The hub lets a deck-lift crank swing on a fixed post. It is needed twice per mower, 600 times a year.

- The post's journal is 20 mm in diameter and 46.5 mm long.
- Two flanged plain bearings, 20 mm bore, 23 mm outside, run on it. Each is 20 mm long under a flange of 30 mm diameter and 1.5 mm thickness, and is pressed in from one end.
- The crank is a 6 mm plate, welded round the hub near its inner end. Its hole can be cut to suit, up to 32 mm.
- The radial load is about 2 kN, through a swing of 36 degrees at slow speed.
- The hub on the other side of the machine must line up with this one after welding.
- Outdoors, in wet grass and salt.

This is a plain sleeve, so it is sawn from thick-walled S235 tube, which welds easily to the crank.

The length is 44 mm: two bearings of 20 mm, with 4 mm between them so that they never meet. Using both steadies the crank, which sits at one end: its middle is 5 mm from the hub's inner end, and the bearings' middles are at 10 and 34 mm. The inner bearing therefore takes 2 x 29 / 24 = 2.4 kN, which is 6 MPa over its 20 x 20 mm, and the outer one 0.4 kN the other way. That is still modest for a plain bearing at slow speed.

The outside is 30 mm, the same as the bearing flanges, so each flange has its full face to rest on. With the 23 mm bore that leaves a 3.5 mm wall.

Welding pulls a thin sleeve out of round and out of line. The bore is therefore reamed to size only after cranks and hubs are joined, both sides in one line. The bearings are pressed in after plating.

The part in CadQuery (millimetres):

```python
"""Crank hub."""

import cadquery as cq

LIFT_TUBE_D = 30
CRANK_HUB_L = 44
LINER_D = 23

result = (
    cq.Workplane("XY")
    .circle(LIFT_TUBE_D / 2)
    .circle(LINER_D / 2)
    .extrude(CRANK_HUB_L)
)
```
